Finger pad for one steel jaw of a pinch-operated staple remover.

- The jaw is a U-channel of 1 mm sheet, 10.8 mm wide outside. The pad covers the outside of its web.
- Along the jaw, measured from the pivot: 2.2 mm holes on the web's centre line at 26, 32 and 40 mm.
- Room: a lock knob reaches 16.5 mm from the pivot, and the claws' front edge is at 47.9 mm and must stay clear. Width is 36 mm at most. Inside the channel, nothing may stand more than 2.5 mm above the web.
- Load: a thumb or finger presses with up to 50 N, centred about 34 mm from the pivot. The pad must not slide, rock or come off.
- It must not fit the wrong way round.
- Moulds open in two halves, without slides.
- 500,000 a year, for indoor use.

ABS is tough and heat-stakes well, and injection moulding suits the volume. The pad is a saddle: its 1.8 mm floor lies on the web, so finger force goes straight into the steel.

Two skirts reach 4 mm up the jaw's walls and stop it rocking. The seat has 0.15 mm of play a side and 1° of draft, so it leaves a plain two-part mould.

Three 2.0 mm pegs pass through the web and are melted into 3.8 mm heads, 1.3 mm high, inside the channel. They hold the pad on and stop it sliding along the jaw. The holes' uneven pitches of 6 and 8 mm keep it from going on backwards.

The pad is 27 mm long, from 20.2 to 47.2 mm, between the knob and the claws' front edge. Its wings spread to 32 mm. The finger face is dished to a 48 mm radius, so the wings' edges stand about 2.5 mm proud of the middle and keep the finger centred.

CAD program (FreeCAD, mm):

```python
"""Lower grip."""

import FreeCAD as App
import Part
from FreeCAD import Vector
from math import cos, pi, radians, sin, sqrt, tan

SHEET = 1.0
LOWER_W = 10.8
BACK = -8.5  # outer face of the web
FLOOR = BACK + SHEET
GRIP_X, GRIP_L, GRIP_W = 33.7, 27, 32
GRIP_WALL = 1.8
DISH_R = 48
DISH_Z = BACK - GRIP_WALL - DISH_R  # axis of the finger dish
FRONT_R, REAR_R, WING_R, CORNER_R = 34, 120, 24, 5  # outline of the wings
SKIRT_TOP, SKIRT_T, SKIRT_LEAN, SKIRT_ROOT_R = -4.5, 1.2, 8, 3
SKIRT_FRONT_R, SKIRT_REAR_R = 2.5, 4
RIM_R = 0.7
GATE_W, GATE_H, GATE_STUB = 1.8, 1.0, 0.1  # what the gate leaves on the front edge
GATE_AT = Vector(GRIP_X + GRIP_L / 2, 0, BACK - GRIP_WALL / 2)
SEAT_PLAY, SEAT_DRAFT = 0.15, 1
PEG_D = 2.0
STAKE_D = 3.8
STAKE_H = 1.3
LOWER_PEGS = [(26, 0), (32, 0), (40, 0)]
PIVOT_Z = 12.8


def sharp_edges(part):
    """The edges at which two faces meet at an angle."""
    faces = [(face, face.Edges) for face in part.Faces]

    def sharp(edge):
        middle = edge.valueAt(edge.getParameterByLength(edge.Length / 2))
        normals = [
            face.normalAt(*face.Surface.parameter(middle))
            for face, edges in faces
            if any(edge.isSame(other) for other in edges)
        ]
        return normals[0].getAngle(normals[-1]) > radians(10)

    return [edge for edge in part.Edges if sharp(edge)]


def across(point):
    """The point mirrored to the other side of the grip."""
    return Vector(point.x, -point.y, point.z)


def toward(centre, point, distance):
    """The point at this distance from the centre, in the direction of another point."""
    return centre + (point - centre).normalize() * distance


def arc(centre, start, end):
    """The shorter arc about the centre from start to end."""
    middle = toward(centre, (start + end) * 0.5, (start - centre).Length)
    return Part.Arc(start, middle, end).toShape()


def corner(a, a_r, b, b_r):
    """Centre of the corner round inside two circles, to the left of the line from a to b."""
    a_r, b_r = a_r - CORNER_R, b_r - CORNER_R
    gap = (b - a).Length
    ahead = (b - a).normalize()
    left = Vector(-ahead.y, ahead.x, 0)
    along = (gap**2 + a_r**2 - b_r**2) / (2 * gap)
    return a + ahead * along + left * sqrt(a_r**2 - along**2)


def saddle(width):
    """A dished pad with two wings, and two skirts that straddle a jaw of this width."""
    high = SKIRT_TOP - BACK + GRIP_WALL
    start = GRIP_X - GRIP_L
    length = Vector(2 * GRIP_L, 0, 0)

    # section of the pad and the skirts, with the rounds at the skirt roots
    lean = radians(SKIRT_LEAN)
    outward = Vector(0, cos(lean), sin(lean))
    upward = Vector(0, -sin(lean), cos(lean))
    axis = Vector(start, 0, DISH_Z)
    pad_r = DISH_R + GRIP_WALL
    root_r = pad_r + SKIRT_ROOT_R
    top = Vector(start, width / 2 + SKIRT_T, SKIRT_TOP)
    offset = (top - axis).dot(outward) + SKIRT_ROOT_R
    root = axis + outward * offset + upward * sqrt(root_r**2 - offset**2)
    flank = root - outward * SKIRT_ROOT_R
    pad = toward(axis, root, pad_r)
    beyond = axis + Vector(0, GRIP_W, DISH_R)  # well outside the wings
    outer = toward(axis, beyond, pad_r)
    inner = toward(axis, beyond, DISH_R)
    section = Part.Wire([
        Part.makeLine(inner, outer),
        arc(axis, outer, pad),
        arc(root, pad, flank),
        Part.makeLine(flank, top),
        Part.makeLine(top, across(top)),
        Part.makeLine(across(top), across(flank)),
        arc(across(root), across(flank), across(pad)),
        arc(axis, across(pad), across(outer)),
        Part.makeLine(across(outer), across(inner)),
        arc(axis, across(inner), inner),
    ])
    grip = Part.Face(section).extrude(length)

    front = Vector(GRIP_X + GRIP_L / 2 - FRONT_R, 0, 0)
    rear = Vector(GRIP_X - GRIP_L / 2 + REAR_R, 0, 0)
    wing = Vector(GRIP_X, GRIP_W / 2 - WING_R, 0)
    rear_corner = corner(wing, WING_R, rear, REAR_R)
    front_corner = corner(front, FRONT_R, wing, WING_R)
    p1 = toward(rear, rear_corner, REAR_R)
    p2 = toward(wing, rear_corner, WING_R)
    p3 = toward(wing, front_corner, WING_R)
    p4 = toward(front, front_corner, FRONT_R)
    plan = Part.Wire([
        arc(rear_corner, p1, p2),
        arc(wing, p2, p3),
        arc(front_corner, p3, p4),
        arc(front, p4, across(p4)),
        arc(across(front_corner), across(p4), across(p3)),
        arc(across(wing), across(p3), across(p2)),
        arc(across(rear_corner), across(p2), across(p1)),
        arc(rear, across(p1), p1),
    ])
    grip = grip.common(Part.Face(plan).extrude(Vector(0, 0, -2 * PIVOT_Z))).Solids[0]

    for pick, radius in ((min, SKIRT_REAR_R), (max, SKIRT_FRONT_R)):
        rim = [e for e in grip.Edges if abs(e.CenterOfMass.z - SKIRT_TOP) < 1e-4]
        grip = grip.makeFillet(radius, [pick(rim, key=lambda e: e.CenterOfMass.x)])
    grip = grip.makeFillet(RIM_R, sharp_edges(grip))

    gate_end = GATE_AT + Vector(GATE_STUB, 0, 0)
    ellipse = Part.Ellipse(
        gate_end + Vector(0, GATE_W / 2, 0),
        gate_end + Vector(0, 0, GATE_H / 2),
        gate_end,
    )
    gate = Part.Face(Part.Wire([ellipse.toShape()])).extrude(Vector(-RIM_R, 0, 0))

    seat_foot = width / 2 + SEAT_PLAY
    seat_top = seat_foot + high * tan(radians(SEAT_DRAFT))
    seat = Part.Face(Part.makePolygon([
        Vector(start, -seat_foot, BACK),
        Vector(start, seat_foot, BACK),
        Vector(start, seat_top, BACK + high),
        Vector(start, -seat_top, BACK + high),
        Vector(start, -seat_foot, BACK),
    ])).extrude(length)
    return grip.fuse(gate).cut(seat)


width = LOWER_W
pegs = LOWER_PEGS

stem = Part.makePolygon([
    Vector(0, 0, FLOOR + STAKE_H),
    Vector(0, 0, FLOOR - SHEET),
    Vector(PEG_D / 2, 0, FLOOR - SHEET),
    Vector(PEG_D / 2, 0, FLOOR),
    Vector(STAKE_D / 2, 0, FLOOR),
])
dome = Part.Ellipse(
    Vector(STAKE_D / 2, 0, FLOOR), Vector(0, 0, FLOOR + STAKE_H), Vector(0, 0, FLOOR)
)
head = Part.ArcOfEllipse(dome, 0, pi / 2).toShape()
peg = Part.Face(Part.Wire(stem.Edges + [head])).revolve(
    Vector(0, 0, 0), Vector(0, 0, 1), 360
)

grip = saddle(width)
for x, y in pegs:
    grip = grip.fuse(peg.translated(Vector(x, y, 0)))

result = grip
Part.show(result)
```
